- One of the sheets that make up an 11 mm stator stack, which guides the flux of eight coils to a toothed rotor.
- Rotor: Ø18.9, 100 teeth, air gap 0.05 mm. Two phases; one step is a quarter of a tooth pitch.
- Coils: 1.33 mm thick on 0.65 mm liners, 3.8 mm long along the pole. They are wound in place by a needle that enters from the bore and needs 1.1 mm beside the coil before the last layer is laid.
- Four M1.6 screws pass on a 22.3 mm square, centred on the axis.
- End caps clamp the stack on a ring that starts at Ø33.7 and ends at Ø36.4.
- The rear slot liners must fit in one position only.
- Sheets must hold together before the screws go in.
- 2.1 million a year.

Over two million sheets a year call for a progressive die, here in 0.5 mm M400-50A.

Eight poles carry ten teeth each at the rotor's 3.6° pitch. Four poles, in two pairs of neighbours, have their teeth 0.9° off centre: that quarter pitch is the second phase. Tooth tips are 0.25 mm wide and the teeth 0.3 mm deep.

Poles are 2.2 mm wide. The yoke has about 1.2 mm at its thinnest, a little over half of that, as is usual. The Ø1.8 screw holes sit in lugs between unlike pairs, where less flux crosses on average. Each hole has 1.0 mm of iron inside it and 0.6 mm outside, but the way to the inner iron narrows to 0.5 mm between hole and slot. That leaves the flux 1.1 mm in all, just under the yoke's 1.2 mm, which the lower flux here allows.

The slots open to the bore by about 1.7 mm or more for the needle. A notch about 0.5 mm deep beside one pole keys the rear liners.

Four half-sheared pegs, 0.2 mm high, lock each sheet into the next. They sit in the yoke behind the poles of one phase.

The part in FreeCAD (millimetres):

```python
"""Stator lamination."""

import math
import FreeCAD as App
import Part
from FreeCAD import Vector

STACK_D = 34.5
SCREW_SQUARE = 22.3
SCREW_HOLE = 1.8
SCREW_R = SCREW_SQUARE / math.sqrt(2)
SHEET = 0.5
BORE = 19
ROTOR_TEETH, POLES, POLE_TEETH = 100, 8, 10  # 4 x 100 = 400 steps a turn
TOOTH_PITCH, POLE_PITCH = 360 / ROTOR_TEETH, 360 / POLES
TOOTH_TIP, TOOTH_ROOT, TOOTH_H = 0.42, 0.58, 0.3  # widths as parts of the pitch, and depth
PHASES = "ABBAABBA"  # the teeth of the B poles stand a quarter pitch off their centre lines
POLE_W, SHOE_BACK, YOKE, SLOT_BACK = 2.2, 10.25, 15.35, 15.9  # a pole's width, where it starts and ends, and the back of a plain slot
LUG_SIDE, LUG_NOSE, SLOT_R = 4.6, 13.85, 0.25  # iron round the tie screws; the needle has 1.1 beside it for the last layer
KEY_POLE, KEY_AT, KEY_W, KEY_DEPTH = 5, 2.5, 1.6, 0.6  # a notch beside one pole: the rear insulator fits the stack one way only
PEG_D, PEG_H, PEG_GRIP = 1, 0.2, 0.02  # interlocks that join the sheets in the die
STATOR_PEG_R = 16.2


def tan(angle):
    return math.tan(math.radians(angle))


def turned(u, v, angle):
    """The point u along and v across the ray at that angle."""
    c, s = math.cos(math.radians(angle)), math.sin(math.radians(angle))
    return u * c - v * s, u * s + v * c


def polar(r, angle):
    return turned(r, 0, angle)


def pole_angle(k):
    return (k + 0.5) * POLE_PITCH


def teeth_angle(k):
    """The middle of the teeth of pole k."""
    return pole_angle(k) + (TOOTH_PITCH / 4 if PHASES[k % POLES] == "B" else 0)


def has_screw(k):
    """Whether the slot after pole k lies between unlike poles."""
    return PHASES[k] != PHASES[(k + 1) % POLES]


SCREWS = [polar(SCREW_R, pole_angle(k + 0.5)) for k in range(POLES) if has_screw(k)]
STATOR_PEGS = [polar(STATOR_PEG_R, pole_angle(k)) for k in range(POLES) if PHASES[k] == "A"]


def outline(corners):
    """A face through corners (x, y) or (x, y, radius)."""
    points = [Vector(c[0], c[1], 0) for c in corners]
    bends = []
    for i, corner in enumerate(corners):
        point = points[i]
        if len(corner) == 2:
            bends.append([point])
            continue
        radius = corner[2]
        back = (points[i - 1] - point).normalize()
        ahead = (points[(i + 1) % len(points)] - point).normalize()
        half = back.getAngle(ahead) / 2
        inward = (back + ahead).normalize()
        reach = radius / math.tan(half)
        bends.append([point + back * reach, point + inward * (radius / math.sin(half) - radius), point + ahead * reach])
    edges = []
    for before, bend in zip(bends[-1:] + bends[:-1], bends):
        edges.append(Part.LineSegment(before[-1], bend[0]).toShape())
        if len(bend) > 1:
            edges.append(Part.Arc(*bend).toShape())
    return Part.Face(Part.Wire(edges))


def disc(radius, x=0, y=0):
    return Part.Face(Part.Wire([Part.makeCircle(radius, Vector(x, y, 0))]))


def tooth_gap(tip_r, root_r, angle):
    """The gap between two teeth; its flanks run on past the tips by half their height."""
    at_tip, at_root = (1 - TOOTH_TIP) * TOOTH_PITCH / 2, (1 - TOOTH_ROOT) * TOOTH_PITCH / 2
    past_r, at_past = tip_r + (tip_r - root_r) / 2, at_tip + (at_tip - at_root) / 2
    return [polar(past_r, angle - at_past), polar(root_r, angle - at_root), polar(root_r, angle + at_root), polar(past_r, angle + at_past)]


STATOR_GAPS = [tooth_gap(BORE / 2, BORE / 2 + TOOTH_H, teeth_angle(k) + (n + 1 - POLE_TEETH / 2) * TOOTH_PITCH)
               for k in range(POLES) for n in range(POLE_TEETH - 1)]


def along_pole(radius, across):
    """How far along a pole the line that lies square across the next slot, at that radius, is so far across the pole."""
    return radius / math.cos(math.radians(POLE_PITCH / 2)) - across * tan(POLE_PITCH / 2)


def both_sides(k, half):
    """Corners (along, across) on pole k, and then their mirror images on the next pole."""
    return ([(*turned(u, v, pole_angle(k)), *rest) for u, v, *rest in half]
            + [(*turned(u, -v, pole_angle(k + 1)), *rest) for u, v, *rest in reversed(half)])


def back_corner(inset):
    """Where the yoke behind a coil meets the back of a plain slot."""
    return YOKE - inset, (along_pole(SLOT_BACK - inset, 0) - YOKE + inset) / tan(POLE_PITCH / 2)


def slot_wall(k, inset, radius=None):
    """The wall of the slot after pole k, moved inward by inset: from the root of one shoe round the yoke to the next."""
    r = (radius,) if radius else ()
    side, back, flank = POLE_W / 2 + inset, YOKE - inset, LUG_SIDE - inset
    middle = [(back, flank), (along_pole(LUG_NOSE - inset, flank), flank)] if has_screw(k) else [back_corner(inset)]
    return both_sides(k, [(*corner, *r) for corner in [(SHOE_BACK + inset, side), (back, side), *middle]])


def key(inset):
    """The notch in the yoke, moved inward by inset."""
    notch = [(0, -KEY_W / 2), (KEY_DEPTH, 0), (0, KEY_W / 2)]
    return [turned(YOKE + u - inset, KEY_AT + v, pole_angle(KEY_POLE)) for u, v in notch]


def slot(k):
    """The slot after pole k, with its opening to the bore between the last teeth of two shoes."""
    shoe = (POLE_TEETH - 1 + TOOTH_TIP) * TOOTH_PITCH / 2
    sides, wall = [], slot_wall(k, 0, SLOT_R)
    for pole, edge in ((k, teeth_angle(k) + shoe), (k + 1, teeth_angle(k + 1) - shoe)):
        sides.append([polar(BORE / 2 - 2 * TOOTH_H, edge), turned(SHOE_BACK, SHOE_BACK * tan(edge - pole_angle(pole)), pole_angle(pole))])
    if k == KEY_POLE:
        wall[2:2] = [(x, y, SLOT_R) for x, y in key(0)]
    return sides[0] + wall + sides[1][::-1]


def stator_shape():
    cuts = [outline(slot(k)) for k in range(POLES)] + [outline(gap) for gap in STATOR_GAPS]
    screws = [disc(SCREW_HOLE / 2, x, y) for x, y in SCREWS]
    return disc(STACK_D / 2).cut(disc(BORE / 2)).cut(cuts + screws)


shape = stator_shape()
pegs = STATOR_PEGS
last = False

sheet = shape.extrude(Vector(0, 0, SHEET))
sheet = sheet.cut([Part.makeCylinder(PEG_D / 2, SHEET if last else PEG_H, Vector(x, y, 0)) for x, y in pegs])
if not last:
    sheet = sheet.fuse([Part.makeCylinder((PEG_D + PEG_GRIP) / 2, PEG_H, Vector(x, y, SHEET)) for x, y in pegs])

result = sheet.removeSplitter()
Part.show(result)
```
